We need the lower body of a 7.5 kg pool robot, 60,000 a year, which carries the other units under water and drains when lifted. In mm, x runs rearward, y from the middle plane and z up from the pool floor. A lift-out basket, 131 x 207 at its foot, stands at z = 40 with a 25.6 x 170.6 inlet centred on x = 46. The motor unit screws down at (-163, ±112, 132) and (-62, ±159, 151), and its 26.4 neck rests at (-123.4, -134, 92.1). A 17.8 drive journal turns on the neck's axis and passes through the side wall at y = -152. Side frames bolt to seats at y = ±162, at (x, z) = (-118, 68), (-30, 30), (-5, 78), (70, 48). The shell screws on at (-143, ±145, 151) and (181, ±45, 190) and brings in a 250 N lift; little water may pass that joint at 0.1 bar. Ten wiper strips with 4.4 pegs hang at z = 15, and rubber flaps close the drains. Seat frames on 3.5 screws at (-4, ±135, 30) and (92, ±135, 30) pinch the floor flaps; the rear flap hangs by four 4.4 pegs at y = ±22 and ±66, z = 47.

One open tub can carry all these units, so I mould it in ABS. Its low shrinkage helps with screw points 324 mm apart. Walls are 2.5 mm with drafted sides and 1.25 mm radii in the main inside corners. Slides form the rear drain and the side bosses.

The intake is a 170 x 25 mm slot with a collar that rises to z = 40, where the basket lands. Twelve ribs around it have sloping heads that lead the basket down, and steps that carry the edge of its floor. A rib with a round seat takes the motor unit's neck, and two more cradle its box.

A flange reaches out to 0.5 mm from the shell, and a foam strip shuts the gap, so most of the water has to come through the inlet. A gap of 0.15 mm could do without the strip, but would leave no room for shrinkage: 0.1% on the flange's 340 mm width is 0.17 mm a side, enough to close it and hold the shell off its seats. Fitting the mould to the first shells would not cure this, as later batches can vary as much. The 0.5 mm leaves 0.16 mm a side when both parts are 0.1% off. I ask the shell's designer for the strip: soft closed-cell foam, 3 mm thick and 6 mm high, stuck round the inside of the shell just above the flange, so that the shell's screws squeeze its lower edge by 1.5 mm against the flange's top. Hollow posts under the front shell screws join the side walls and pass the lift into them. Grids of 4.8 mm holes in the floor and barred slots at the rear let the water out past the flaps.

The model, in build123d:

```python
"""Chassis tub."""

import math
from functools import cache
from itertools import accumulate
from build123d import *

WALL = 2.5
COVE, ROOT_R = WALL / 2, WALL / 4                   # radii of inside corners: between walls, and at the roots of ribs and bosses
DRAFT = 0.7
FIT_DRAFT = 0.55
BOTH = (-1, 1)
BOSS_D, PILOT, CLEAR = 8.4, 3.3, 4.6                # for 4.2 thread-forming screws
SMALL_BOSS_D = 7
SMALL_PILOT = 2.8
FRONT = (-151, 69)
JOURNAL_D = 18
MODULE = 1.5
RING_TEETH = 64
DRIVE_TEETH = 16
DRIVE_ANGLE = 40


def in_ring(teeth, angle):
    reach = MODULE * (RING_TEETH - teeth) / 2
    return FRONT[0] + reach * math.cos(math.radians(angle)), FRONT[1] + reach * math.sin(math.radians(angle))


DRIVE = in_ring(DRIVE_TEETH, DRIVE_ANGLE)
FLOOR_Z = 15
TUB_Y, TUB_FRONT, TUB_REAR, TUB_TOP = 152, -183, 165, 200
TUB_PROFILE = [(-200, 210), (-200, 92), (-146, 80.8), (-122.5, 52), (-119, FLOOR_Z), (133, FLOOR_Z), (134, 52), (151, 76), (180, 93), (180, 210)]
TUB_CORNERS = (3, 3, -3, -3, 6, 6, -3, -3, 3, 3)    # radii of the profile, hollow ones negative
TUB_EDGE = [(-240, 151), (30, 151), (100, 178), (150, 190), (240, 190)]
NOSE_EDGE = [(84, 124), (118, 131), (136, 138), (149, 151), (200, 151)]     # in (y, z): across the nose the edge dips, where the shell leans over it
RIM_GAP = 0.5                                       # between the tub's flange and the shell, whose foam strip shuts it
RIB_PITCH, RIB_Z = 8.5, 64
INLET_X, INLET_L, INLET_W, INLET_TOP = 46, 170, 25, 40
GUIDE_YS, GUIDE_LEDGE = (-68, -23, 23, 68), 6       # ribs along the basket's long sides, and their step under its floor
SKIRT_XS = (1, 87)
SKIRT_YS = (-114, -38, 38, 114)
SKIRT_PEGS, SKIRT_PEG_D = [(-1.5, y) for y in (-29, 0, 29)], 4
SIDE_SKIRT_AT, SIDE_SKIRT_TURN = (44, 116), -9
GRID_X, GRID_Y, GRID_PITCH, GRID_ROWS, GRID_HOLE = 15.2, 146.5, (7.2, 6.5), 9, 4.8
WEEP_HOLES = [(10.5, 108), (21.5, 108), (98.5, 94), (109.5, 94)]
SPRUE_X = -22
DRAIN_AT = (44, 135)
DRAIN_Z = 30
DRAIN_SCREW = 48
FLAP_T = 1.5
DOOR_X, DOOR_HALF, DOOR_TOP, DOOR_PEGS, DOOR_PEG_Z = 127, 90, 54, (-66, -22, 22, 66), 47
FRAME_SCREWS, FRAME_SEAT_Y = [(-118, 68), (-30, 30), (-5, 78), (70, 48)], 162
SHELL_SCREWS = [(-143, 145, 151), (-143, -145, 151), (181, 45, 190), (181, -45, 190)]
SHELL_WALL = 2.8
SHELL_ROWS = {
    90: [(-200, 0), (-197, 53), (-191, 108), (-183, 153), (-160, 171), (-101, 176), (-30, 177), (40, 178), (113, 176), (182, 160), (210, 114), (218, 55), (219, 0)],
    135: [(-188, 0), (-185, 51), (-180, 104), (-172, 149), (-150, 167), (-96, 172), (-30, 174), (38, 174), (109, 171), (174, 155), (201, 110), (208, 53), (209, 0)],
    180: [(-175, 0), (-172, 48), (-166, 98), (-157, 139), (-135, 159), (-89, 166), (-30, 168), (36, 167), (104, 162), (163, 147), (189, 104), (196, 50), (197, 0)],
    225: [(-160, 0), (-158, 46), (-151, 92), (-140, 126), (-119, 146), (-81, 153), (-30, 155), (33, 152), (97, 147), (149, 133), (174, 96), (181, 47), (182, 0)],
    270: [(-145, 0), (-143, 44), (-136, 86), (-124, 113), (-105, 127), (-74, 133), (-30, 134), (29, 131), (89, 127), (135, 116), (158, 87), (165, 44), (167, 0)]}
OPENING = [(-152, 0), (-150, 46), (-143, 90), (-132, 121), (-116, 135), (-92, 140), (-53, 140), (28, 135), (96, 126), (127, 115), (148, 95), (158, 62), (162, 0)]
BASKET_X, BASKET_Y, BASKET_LOW, BASKET_TOP, BASKET_LEAN = 68, 106, INLET_TOP + WALL, 230, 1.5
LIP_PLAY = 0.3
LIP_T = 2
LIP_OUT = LIP_PLAY + LIP_T
BOX_TOP = 136
LID_T = 4
BOX_LOW = 22
BOX_EARS, REAR_EARS, REAR_EAR_Z = [(-163, 112), (-163, -112)], [(-62, 159), (-62, -159)], TUB_EDGE[0][1]
NECK_D = 26.4
SADDLE_Y = 134


def lean(z0, z1, draft=DRAFT):
    return abs(z1 - z0) * math.tan(math.radians(draft))


def post(x, y, z0, z1, d, draft=DRAFT):
    base = Plane((x, y, z0), z_dir=(0, 0, math.copysign(1, z1 - z0)))
    return Solid.make_cone(d / 2, d / 2 - lean(z0, z1, draft), abs(z1 - z0), base) if draft else Solid.make_cylinder(d / 2, abs(z1 - z0), base)


def inset(points, by):
    """The polygon with every side moved inward."""
    area = sum(a[0] * b[1] - a[1] * b[0] for a, b in zip(points, points[1:] + points[:1]))
    moved = []
    for a, b, c in zip(points[-1:] + points, points, points[1:] + points[:1]):
        u, v = (Vector(*b) - Vector(*a)).normalized(), (Vector(*c) - Vector(*b)).normalized()
        step = Vector(-u.Y - v.Y, u.X + v.X) * (math.copysign(1, area) * by / (1 + u.dot(v)))
        moved.append((b[0] + step.X, b[1] + step.Y))
    return moved


def outline(points, z=0, r=0):
    """A closed polygon at height z with its corners rounded, all alike or each by its own radius."""
    if not r:
        return Wire.make_polygon([(*p, z) for p in points])
    corners = []
    for a, b, c, r in zip(points[-1:] + points, points, points[1:] + points[:1], r if isinstance(r, list) else [r] * len(points)):
        a, b, c = Vector(*a, z), Vector(*b, z), Vector(*c, z)
        u, v = (a - b).normalized(), (c - b).normalized()
        half = math.acos(u.dot(v)) / 2
        corners.append((b + u * (r / math.tan(half)), b + (u + v).normalized() * (r / math.sin(half) - r), b + v * (r / math.tan(half))))
    return Wire([e for p, q in zip(corners, corners[1:] + corners[:1]) for e in (Edge.make_three_point_arc(*p), Edge.make_line(p[2], q[0]))])


def both_sides(parts):
    return [*parts, *(part.mirror(Plane.XZ) for part in parts)]


def ruled(*wires):
    return Solid.make_loft(list(wires), ruled=True)


def prism(points, z0, z1, r=0, draft=DRAFT):
    if not draft:
        return Solid.extrude(Face(outline(points, z0, r)), (0, 0, z1 - z0))
    by = lean(z0, z1, draft)
    return ruled(outline(points, z0, r), outline(inset(points, by), z1, r and max(r - by, 0.3)))


def block(x0, x1, y0, y1, z0, z1, r=0, draft=DRAFT):
    return prism([(x0, y0), (x1, y0), (x1, y1), (x0, y1)], z0, z1, r, draft)


def box(x0, x1, y0, y1, z0, z1):
    return Solid.make_box(abs(x1 - x0), abs(y1 - y0), abs(z1 - z0), Plane((min(x0, x1), min(y0, y1), min(z0, z1))))


def across(points, y0=-250, y1=250, r=0, draft=0):
    """A profile in (x, z), drawn out along y."""
    return Plane.XZ * prism(points, -y0, -y1, r, draft)


def pin_y(x, z, y0, y1, d, draft=0):
    return Plane.XZ * post(x, z, -y0, -y1, d, draft)


def pin_x(y, z, x0, x1, d, draft=0):
    return Plane.YZ * post(y, z, x0, x1, d, draft)


def cut(*tools):
    add(list(tools), mode=Mode.SUBTRACT)


def corners(shape, hollow=True, where=None):
    """The edges along which two faces meet in a sharp inside corner, or in an outside one; where picks them by their middles."""
    sides = {}
    for face in shape.faces():
        for edge in face.edges():
            sides.setdefault(edge, []).append((face.normal_at(edge @ 0.5), edge % 0.5))
    sharp = lambda a, way, b, _: a.get_angle(b) > 35 and (a.cross(b).dot(way) < 0) == hollow
    return [edge for edge, pair in sides.items() if len(pair) == 2 and sharp(*pair[0], *pair[1]) and (not where or where(edge @ 0.5))]


def blunt(shape, r=COVE, where=None):
    """With its outside corners rounded: cut from a piece, it leaves round inside ones."""
    return shape.solid().fillet(r, corners(shape, False, where))


def smooth(half, z, by=0):
    """A closed curve through a half outline and its mirror image, moved inward: nose, two sides and tail."""
    points = half + [(x, -y) for x, y in half[-2:0:-1]]
    points = [Vector(*p, z) for p in (inset(points, by) if by else points)]
    steps = [0, *accumulate(math.dist(a, b) for a, b in zip(OPENING, OPENING[1:]))]
    steps += [2 * steps[-1] - s for s in steps[-2::-1]]
    whole = Edge.make_spline(points, periodic=True, parameters=steps)
    ways = [Vector(whole.geom_adaptor().DN(s, 1)) for s in steps[:-1]]
    spans = [[k % 24 for k in range(a, b + 1)] for a, b in ((3, 9), (9, 15), (15, 21), (21, 27))]
    lengths = [b - a for a, b in zip(steps, steps[1:])]
    return Wire([Edge.make_spline([points[k] for k in span], [ways[span[0]], ways[span[-1]]], parameters=[0, *accumulate(lengths[k] for k in span[:-1])], scale=False) for span in spans])


@cache
def hull(by=0):
    return Solid.make_loft([smooth(half, z, by * 1.04) for z, half in SHELL_ROWS.items()])


def tub_plan(z, by=0):
    """The tub's outline at height z: straight sides, a bowed nose and a round tail."""
    more = math.copysign(lean(FLOOR_Z, z, 0.6), z - FLOOR_Z) - by
    y, nose, tail = TUB_Y + more, TUB_FRONT - more, TUB_REAR + more
    half = [[(nose, 0), (nose + 4, 66), (nose + 15 + 0.03 * more, 133 + 0.2 * more)], [None, (-160 - 0.62 * more, 146.7 + 0.78 * more), (-145, y)], [None, (90, y)],
            [None, (140 + 0.68 * more, 132 + 0.73 * more), (162 + more, 82 + 0.07 * more)], [None, (tail - 0.8, 39), (tail, 0)]]
    edges, last = [], half[0][0]
    for points in half:
        points = [last, *points[1:]]
        for s in BOTH:
            spots = [Vector(x, s * v, z) for x, v in points]
            edges.append(Edge.make_three_point_arc(*spots) if len(spots) == 3 else Edge.make_line(*spots))
        last = points[-1]
    return Wire(edges)


def tub_side(by=0):
    return across(inset(TUB_PROFILE, by), r=[abs(r - by) for r in TUB_CORNERS])


@cache
def tub_body(by=0):
    """The tub's bulk, or with a wall's thickness its room."""
    door = block(DOOR_X - by + 0.3, 150, -DOOR_HALF - by, DOOR_HALF + by, 5, DOOR_TOP + by)
    return (ruled(tub_plan(5, by), tub_plan(TUB_TOP + 5 * bool(by), by)) & tub_side(by)) - door


def tub_ribs():
    """Upright ribs round the tail and across the nose."""
    ribs, low = [], tub_plan(RIB_Z)
    tail, nose = (low.param_at_point((x, 0, RIB_Z)) for x in (TUB_REAR + lean(FLOOR_Z, RIB_Z, 0.6), TUB_FRONT - lean(FLOOR_Z, RIB_Z, 0.6)))
    for start, count in ((tail, 31), (nose, 15)):
        for k in range(-count, count + 1):
            s = (start + k * RIB_PITCH / low.length) % 1
            at, way = low.position_at(s), low.tangent_at(s)
            out = Vector(way.Y, -way.X, 0) * math.copysign(1, way.Y * at.X - way.X * at.Y)
            rings = []
            for z, w in ((RIB_Z, 0.7), (TUB_TOP, 2)):
                centre = at + out * lean(RIB_Z, z, 0.6) + Vector(0, 0, z - RIB_Z)
                rings.append(Wire.make_polygon([centre + way * a + out * b for a, b in ((-w - 1, -0.8), (-w, 1.5), (w, 1.5), (w + 1, -0.8))]))
            ribs.append(ruled(*rings))
    return ribs


def skirt_places():
    rows = [Pos(x, y, FLOOR_Z) * Rot(0, 0, turn) for x, turn in zip(SKIRT_XS, (180, 0)) for y in SKIRT_YS]
    return rows + [Pos(SIDE_SKIRT_AT[0], s * SIDE_SKIRT_AT[1], FLOOR_Z) * Rot(0, 0, s * (SIDE_SKIRT_TURN + 90)) for s in BOTH]


def skirt_holes():
    return [tuple((place * Pos(*peg)).position)[:2] for place in skirt_places() for peg in SKIRT_PEGS]


def grid_holes():
    return [(GRID_X + i * GRID_PITCH[0], s * (GRID_Y - j * GRID_PITCH[1])) for s in BOTH for i in range(GRID_ROWS) for j in range(3 + (i > 4))]


def door_bars():
    return [Plane.YZ * block(y - 6, y + 6, 23, 40, DOOR_X + 3, DOOR_X - 3.5, 2) for y in range(-75, 76, 15)]


def frame_holes(side):
    pilots = [pin_y(x, z, side * FRAME_SEAT_Y, side * (TUB_Y - WALL - 0.5), PILOT + 0.15, FIT_DRAFT) for x, z in FRAME_SCREWS]
    return pilots + [pin_y(*DRIVE, 4 - TUB_Y, -FRAME_SEAT_Y, JOURNAL_D + 0.8)] * (side < 0)


def web(points, at=0, t=2.6):
    """An upright rib along x, thinning as it rises."""
    low = min(z for _, z in points)
    return ruled(*(Wire.make_polygon([(x, at + s * (t / 2 - lean(low, z, FIT_DRAFT)), z) for x, z in points]) for s in BOTH))


def floor_ribs():
    # ribs that lead the basket on to the inlet and carry the edge of its floor, and the cradle of the motor unit
    x, y = (half + LIP_OUT + 0.8 for half in cage_wall(BASKET_LOW))
    guide = lambda at, s: [(at - s * (GUIDE_LEDGE + 0.3), 16), (at - s * GUIDE_LEDGE, INLET_TOP), (at + s * 0.2, INLET_TOP), (at + s * 0.4, 52), (at + s * 6, 64), (at + s * 8, 64), (at + s * 9, 16)]
    ends = [Pos(INLET_X + dx, 0) * Rot(0, 0, 90) * web(guide(s * y, s)) for s in BOTH for dx in (-52, 50)]
    faces = [web(guide(INLET_X + s * x, s), dy) for s in BOTH for dy in GUIDE_YS]
    cradle = [(-121, 16.5), (-121, 30), (-113.9, 30), (-113.1, BOX_LOW - 0.3), (-45.6, BOX_LOW - 0.3), (-44.8, 48), (-42, 54), (-39, 54), (-36, 16.5)]
    return ends + faces + [web(cradle, dy) & tub_body(1.2) for dy in (-95, 70)]


def saddle():
    # carries the neck of the motor unit
    rib = web([(-141, 16), (DRIVE[0] - 16, DRIVE[1]), (DRIVE[0] + 16, DRIVE[1]), (-104, 16)], -SADDLE_Y, 3.2) & tub_body(1.2)
    return rib - pin_y(*DRIVE, 5 - SADDLE_Y, -5 - SADDLE_Y, NECK_D - 0.1)


def corner_posts(by=0):
    """Hollow posts for the shell's front screws, joined squarely to the side walls; with a wall's thickness their rooms."""
    x, y, top_z = SHELL_SCREWS[0]
    rings = []
    for z in (60, top_z - by):
        half = 7.7 - 0.9 * by - lean(60, z)
        back = y + half + 8 * (not by)
        rings.append(outline([(x - half, y - half), (x + half, y - half), (x + half, back), (x - half, back)], z, [half - 0.3, half - 0.3, 2.5, 2.5]))
    return both_sides([ruled(*rings)])


def drain_collar(side):
    # the wall round a drain grid, lower where it pinches the flap, and the bosses of the seat
    x, y = DRAIN_AT
    ring = block(x - 35.5, x + 35.5, y - 12.8, y + 15.2, FLOOR_Z + 1, DRAIN_Z) - block(x - 33.2, x + 33.2, y - 10.6, y + 17, DRAIN_Z + 1, FLOOR_Z)
    ring -= box(x - 33, x + 33, y - 14, y - 9, DRAIN_Z - FLAP_T + 0.25, DRAIN_Z + 1)
    bosses = [post(x + s * DRAIN_SCREW, y, FLOOR_Z + 1, DRAIN_Z, SMALL_BOSS_D) - post(x + s * DRAIN_SCREW, y, DRAIN_Z, FLOOR_Z + WALL, SMALL_PILOT + 0.1, FIT_DRAFT) for s in BOTH]
    return [part if side > 0 else part.mirror(Plane.XZ) for part in (ring, *bosses)]


def door_holes():
    return [pin_x(y, DOOR_PEG_Z, DOOR_X + 3, DOOR_X - 3, SKIRT_PEG_D) for y in DOOR_PEGS]


def over_edge(drop=0):
    """All that lies over the tub's edge."""
    side = TUB_EDGE + [(240, 230), (-240, 230)]
    nose = [(-y, z) for y, z in NOSE_EDGE[::-1]] + NOSE_EDGE + [(200, 220), (-200, 220)]
    return across(inset(side, -drop), r=3).fuse(Plane.YZ * prism(inset(nose, -drop), -230, -100, 3, 0))


def cage_wall(z):
    """Half length and half width of the cage's outside."""
    return [half - lean(z, BASKET_TOP, BASKET_LEAN) for half in (BASKET_X, BASKET_Y)]


floor = FLOOR_Z + WALL
x0, x1, y = INLET_X - INLET_W / 2, INLET_X + INLET_W / 2, INLET_L / 2
with BuildPart() as tub:
    # a flange reaches out to the shell, so that the pump draws through the basket
    add([tub_body(), over_edge(WALL) & box(-205, 205, -190, 190, 100, TUB_TOP - 2)])
    fillet(corners(tub.part, where=lambda p: p.Z < TUB_TOP - 5), COVE)
    cut(box(-210, 210, -195, 195, 100, TUB_TOP + 1) - hull(SHELL_WALL + RIM_GAP))
    cut(blunt(tub_body(WALL), where=lambda p: p.Z < 100), over_edge())
    add(block(x0 - WALL, x1 + WALL, -y - WALL, y + WALL, floor - 1, INLET_TOP, 3.5, 2))
    fillet(corners(tub.part), COVE)
    add([*drain_collar(1), *drain_collar(-1)])
    fillet(corners(tub.part, where=lambda p: p.Z < DRAIN_Z - 5), ROOT_R)
    # posts for the motor unit, the side frames and the shell
    posts = [post(u, v, 80, BOX_TOP - LID_T, 10.1) & tub_body(1.2) for u, v in BOX_EARS] + [post(u, v, REAR_EAR_Z - 1, REAR_EAR_Z - 11, BOSS_D) for u, v in REAR_EARS]
    posts += [column & tub_body(1.2) for column in corner_posts()]
    add([*floor_ribs(), saddle(), *posts, *(pin_y(u, z, s * (TUB_Y - 0.5), s * FRAME_SEAT_Y, BOSS_D + 0.1, DRAFT) for u, z in FRAME_SCREWS for s in BOTH)])
    fillet(corners(tub.part, where=lambda p: abs(p.X - DRAIN_AT[0]) > 36 or p.Z < DRAIN_Z - 5 or p.Z > INLET_TOP), ROOT_R)
    add((Compound(tub_ribs()) & tub_side(0.2)) - over_edge(WALL / 2))
    cut(block(x0, x1, -y, y, FLOOR_Z, INLET_TOP, 1.5, 2), *door_bars(), *door_holes(), *frame_holes(1), *frame_holes(-1), post(SPRUE_X, 0, FLOOR_Z, FLOOR_Z + 0.4, 9, 30),
        *(post(u, v, REAR_EAR_Z, REAR_EAR_Z - 11, PILOT + 0.1, FIT_DRAFT) for u, v in REAR_EARS),
        *corner_posts(WALL), *(post(u, v, z - 4, z, CLEAR, 0) for u, v, z in SHELL_SCREWS),
        *(hole for u, v in BOX_EARS for hole in (post(u, v, 80, 116, 5.6), post(u, v, BOX_TOP - LID_T, 118.5, PILOT + 0.1, FIT_DRAFT))))
    with BuildSketch(Plane.XY.offset(FLOOR_Z)):
        with Locations(grid_holes()):
            Rectangle(GRID_HOLE, GRID_HOLE)
        with Locations([(x, s * y) for x, y in WEEP_HOLES for s in BOTH]):
            Circle(1.5)
        with Locations(skirt_holes()):
            Circle(SKIRT_PEG_D / 2)
    extrude(amount=WALL + COVE, mode=Mode.SUBTRACT)

result = tub.part
```
